This housing holds the stator, front bearing and shaft seal of a servo motor that must stay within 60 mm square indoors; 1,500 are needed a year. Measured forward from its rear face, it takes a 54.48 mm bracket spigot to 5 mm, a bonded 54 mm stator from 27.5 to 57.5 mm with 51 mm insulation ahead of it, a 26 x 8 mm bearing from 65.5 mm, a 75 N spring and shim 1.7 mm high, a 20 x 5 mm seal from 76.5 mm and, at 80 mm, a gearhead with a 50.01 mm bore and four M4 threads on a 70 mm circle at the corners, their screws entering from behind. The rear face receives four M3 screws on a 65 mm circle at the corners and four M2.5 on 60 mm, the first at 35°; one side carries a cable outlet centred at 15 mm, with a 10 x 15 mm wire passage and two M3 screws 16.6 mm apart.

Everything inside is round and everything outside is square, so I start from a hollow 6063 extrusion, 60 mm square with a 16 mm void, and turn the bores. At 1,500 a year a casting tool would save little, since the seats need cutting anyway.

The stator bore is 54.1 mm, which leaves 0.1 mm on the diameter for adhesive, and ends at a 52 mm shoulder that the insulation clears. The wall there is 2.95 mm. A lip of 18 mm bore stands between bearing and seal: the spring pushes on one side of it and the seal stops on the other. A 49.995 mm pilot, 3 mm long, centres the gearhead.

The M4 screws need a way in from behind. I mill the four corners back to a regular octagon from 28.5 to 72 mm, which leaves an 8 mm flange and keeps the stator's wall. Paint stays off bores, pilot, joint faces and the seats of the screws, which earth the painted pieces.

CAD program (CadQuery, mm):

```python
"""Motor housing."""

import math
import cadquery as cq

FRAME = 60
CORNER_R = 3  # corners of the flange
BODY_CHAMFER = 6.5  # long corners behind the screw reliefs
RELIEF_R = 3  # run-out of the screw reliefs, which leave a regular octagon
EDGE = 0.4  # broken edges of the flange and of the shoulder where the reliefs begin
BOLT_PCD = 70
COVER_L = 38.5
BAND_L = 4.5
MOTOR_L = 80
RELIEF_FROM = 28.5  # from the motor housing's rear face
JOINT_FLANGE = 8
X_BAND = COVER_L
X_MOTOR = X_BAND + BAND_L
X_POWER_OUTLET = 58
OUTLET_SCREW_PITCH = 16.6
WIRE_HOLE, WIRE_HOLE_L = 10, 15  # passes a finished lead's inner plug, end first
THREADS = {2.5: (0.45, 2.9, 4.5, 2), 3: (0.5, 3.4, 5.5, 2.5), 4: (0.7, 4.5, 7, 3), 5: (0.8, 5.5, 8.5, 4)}
DRILL_POINT = 140
SEAT = 0.01  # about the middle of an H6 bore round a bought ring
LEAD_IN = 0.4
STATOR_D = 54
SHEET_T, SHEETS = 0.5, 60
STACK_L = SHEETS * SHEET_T
X_STACK = 70.5
BOND = 0.1  # room for the adhesive, on the diameter
FRONT_BEARING = (10, 26, 8)  # 6000
MOTOR_SEAL = (10, 20, 5)
X_FRONT_BEARING = 108.5
X_MOTOR_SEAL = 119.5
WAVE_WASHER_H = 1.4
WAVE_SHIM = (19, 25.9, 0.3)  # keeps the washer off the aluminium
STACK_SHOULDER_D = 52
MOTOR_LIP_D = 18
MOTOR_PILOT_D, MOTOR_PILOT_L = 50, 3  # h6
BRACKET_D = 54.5
BRACKET_SPIGOT = 5
BRACKET_PCD, BRACKET_ANGLE = 60, 35
COVER_PCD = 65
TAP_COVER = 7.5
TAP_BRACKET = 7


def polar(radius, angle):
    return radius * math.cos(math.radians(angle)), radius * math.sin(math.radians(angle))


def circle_of(pcd, count, start=0):
    return [polar(pcd / 2, start + k * 360 / count) for k in range(count)]


BOLT_HOLES = circle_of(BOLT_PCD, 4, 45)
COVER_HOLES = circle_of(COVER_PCD, 4, 45)
BRACKET_HOLES = circle_of(BRACKET_PCD, 4, BRACKET_ANGLE)
OUTLET_HOLES = [(side * OUTLET_SCREW_PITCH / 2, 0) for side in (-1, 1)]


def stepped(start, steps, bore=False, edge=LEAD_IN):
    """The (radius, z) outline of a shaft or bore from (diameter, end) steps, with a chamfer on each open corner."""
    points, sign = [], -1 if bore else 1
    for k, (d, end) in enumerate(steps):
        r, z = d / 2, steps[k - 1][1] if k else start
        before, after = (sign * (r - steps[n][0] / 2) if 0 <= n < len(steps) else math.inf for n in (k - 1, k + 1))
        first, last = min(edge, before), min(edge, after)
        points += [(r - sign * first, z), (r, z + first)] if first > 0 else [(r, z)]
        points += [(r, end - last), (r - sign * last, end)] if last > 0 else [(r, end)]
    return [p for k, p in enumerate(points) if not k or math.dist(p, points[k - 1]) > 1e-6]


def turned(points):
    """A round piece from its (radius, z) outline."""
    return cq.Workplane("XZ").polyline(points).close().revolve(360, (0, 0, 0), (0, 1, 0))


def drill_depth(size, depth):
    return depth + 2 * THREADS[size][0]


def blind_thread(size, depth):
    """What a blind tapped hole takes away, up from z = 0."""
    core, deep = (size - THREADS[size][0]) / 2, drill_depth(size, depth)
    tip = deep + core / math.tan(math.radians(DRILL_POINT / 2))
    return turned([(0, 0), (size / 2, 0), (size / 2, depth), (core, depth), (core, deep), (0, tip)])


MOTOR_BORE = stepped(0, [
    (BRACKET_D, BRACKET_SPIGOT + 1.5),
    (STATOR_D + BOND, X_STACK + STACK_L - X_MOTOR),
    (STACK_SHOULDER_D, X_FRONT_BEARING - X_MOTOR),
    (FRONT_BEARING[1] + SEAT, X_FRONT_BEARING + FRONT_BEARING[2] + WAVE_WASHER_H + WAVE_SHIM[2] - X_MOTOR),
    (MOTOR_LIP_D, X_MOTOR_SEAL - X_MOTOR),
    (MOTOR_SEAL[1], MOTOR_L + MOTOR_PILOT_L)], bore=True)

# what the four screw reliefs leave
waist = cq.Workplane("XY").rect(FRAME, FRAME).extrude(MOTOR_L - EDGE)
run_out = RELIEF_R * (1 - math.sqrt(0.5))
relief = (
    cq.Workplane("XZ")
    .moveTo(FRAME / 2 + RELIEF_R, RELIEF_FROM)
    .threePointArc((FRAME / 2 + run_out, RELIEF_FROM + run_out), (FRAME / 2, RELIEF_FROM + RELIEF_R))
    .lineTo(FRAME / 2, MOTOR_L)
    .lineTo(FRAME, MOTOR_L)
    .lineTo(FRAME, 0)
    .lineTo(FRAME / 2 + RELIEF_R, 0)
    .close()
    .extrude(FRAME / 4, both=True)
)
for turn in range(45, 360, 90):
    waist = waist.cut(relief.rotate((0, 0, 0), (0, 0, 1), turn))

body = (
    cq.Workplane("XY")
    .rect(FRAME, FRAME)
    .extrude(RELIEF_FROM)
    .edges("|Z")
    .chamfer(BODY_CHAMFER)
    .faces(">Z")
    .edges()
    .chamfer(EDGE)
)
flange = (
    cq.Workplane("XY", origin=(0, 0, MOTOR_L - JOINT_FLANGE))
    .rect(FRAME, FRAME)
    .extrude(JOINT_FLANGE)
    .edges("|Z")
    .fillet(CORNER_R)
    .faces("|Z")
    .edges()
    .chamfer(EDGE)
)
pilot = (
    cq.Workplane("XY")
    .circle((MOTOR_PILOT_D - SEAT / 2) / 2)
    .extrude(MOTOR_L + MOTOR_PILOT_L)
    .faces(">Z")
    .edges()
    .chamfer(LEAD_IN)
)
housing = waist.union(body).union(flange).union(pilot)
housing = housing.cut(turned(MOTOR_BORE + [(0, MOTOR_BORE[-1][1]), (0, MOTOR_BORE[0][1])]))

bolt_holes = (
    cq.Workplane("XY", origin=(0, 0, MOTOR_L))
    .pushPoints(BOLT_HOLES)
    .circle(THREADS[4][1] / 2)
    .extrude(-JOINT_FLANGE)
)
housing = housing.cut(bolt_holes)
for x, y in COVER_HOLES:
    housing = housing.cut(blind_thread(3, TAP_COVER).translate((x, y, 0)))
for x, y in BRACKET_HOLES:
    housing = housing.cut(blind_thread(2.5, TAP_BRACKET).translate((x, y, 0)))

# the side of the housing that the outlet stands on
outlet = (
    cq.Workplane("XZ", origin=(0, -FRAME / 2, X_POWER_OUTLET - X_MOTOR))
    .slot2D(WIRE_HOLE_L, WIRE_HOLE, 90)
    .pushPoints(OUTLET_HOLES)
    .circle(3 / 2)
    .extrude(-FRAME / 4)
)
housing = housing.cut(outlet)

result = housing
```
